We need the cross member that ties console, needle tower and carousel beam together in a bench-top sample changer. Measure y to the rear from the carousel's axis and heights from the bench.

- Left side: the console's wall, with 5.5 mm holes at y -100 and -40, height 31. The tower's foot bolts through the same wall at y 49 and 80, heights 21 and 42. Only the left side can be reached.
- Right side, 22 mm further right: a welded steel beam, y -76 to 75, heights 12 to 49.
- Below: two rubber feet, 12 mm high, for M4 screws, at y -65 and 105.
- A bundle of motor and sensor leads crosses from left to right at y 5, height 31, through a 14 mm snap bushing.

Expect 100 N between the feet, and 30 N of lift from the tower. Indoor use, occasional solvent drips. 300 a year.

Everything meets on two parallel faces 22 mm apart, so a rectangular steel tube does the job with no folding. I take 22 x 38 mm with a 1.5 mm wall. The 38 mm height gives the 37 mm beam a flat face to weld to over most of its height, and spans both rows of tower bolts.

Strength is not the issue. 100 N midway between feet 170 mm apart gives 4,250 N mm, and with a section modulus of about 1,700 mm³ that is 2.5 MPa.

The length is 240 mm, which leaves 20 mm beyond the front bolt and 15 mm beyond the rear foot.

A 1.5 mm wall holds fewer than two turns of M5, and no hand gets inside to hold a nut. So the left wall has six 7 mm holes for blind rivet nuts, and the bottom has two of 6 mm for the feet. A 14 mm hole through both walls takes the bushing. The tube is sawn, drilled in a jig, welded to the beam, then powder coated.

The model, in FreeCAD:

```python
"""Left tube. The origin lies at its middle, level with the carousel's axis in y and 31 above the bench; x runs to the right, y to the rear. The bolts' heights are listed from the bench."""

import FreeCAD as App
import Part
from FreeCAD import Vector

X, Z = Vector(1, 0, 0), Vector(0, 0, 1)
SHEET = 1.5
TUBE_W, TUBE_H, TUBE_L, TUBE_R, TUBE_Z = 22, 38, 240, 2.5, 31
LEFT_TUBE_X = 177.5
CHASSIS_BOLTS = [(-100, TUBE_Z), (-40, TUBE_Z)]  # y, z
TOWER_BOLTS = [(y, z) for y in (49, 80) for z in (21, 42)]  # y, z
RIVET_NUT_D, DUCT_Y, DUCT_D = 7, 5, 14
TUBE_FEET, TUBE_FOOT_NUT_D = [(LEFT_TUBE_X, y) for y in (-65, 105)], 6  # under the tower and the end of the beam


def holes(d, points, way, depth):
    """Round holes from each point along a way."""
    return [Part.makeCylinder(d / 2, depth, Vector(*p), way) for p in points]


def rounded_bar(w, h, r):
    """A bar along Y, centred on the origin, with rounded long edges."""
    bar = Part.makeBox(w, TUBE_L, h, Vector(-w / 2, -TUBE_L / 2, -h / 2))
    return bar.makeFillet(r, [e for e in bar.Edges if e.BoundBox.YLength > TUBE_L / 2])


def cross_tube_stock():
    outside = rounded_bar(TUBE_W, TUBE_H, TUBE_R)
    inside = rounded_bar(TUBE_W - 2 * SHEET, TUBE_H - 2 * SHEET, TUBE_R - SHEET)
    return outside.cut(inside)


piece = cross_tube_stock()
cutters = holes(RIVET_NUT_D, [(-TUBE_W / 2, y, z - TUBE_Z) for y, z in CHASSIS_BOLTS + TOWER_BOLTS], X, SHEET)
cutters += holes(DUCT_D, [(-TUBE_W / 2, DUCT_Y, 0)], X, TUBE_W)
cutters += holes(TUBE_FOOT_NUT_D, [(0, y, -TUBE_H / 2) for x, y in TUBE_FEET], Z, SHEET)

result = piece.cut(cutters).removeSplitter()
Part.show(result)
```
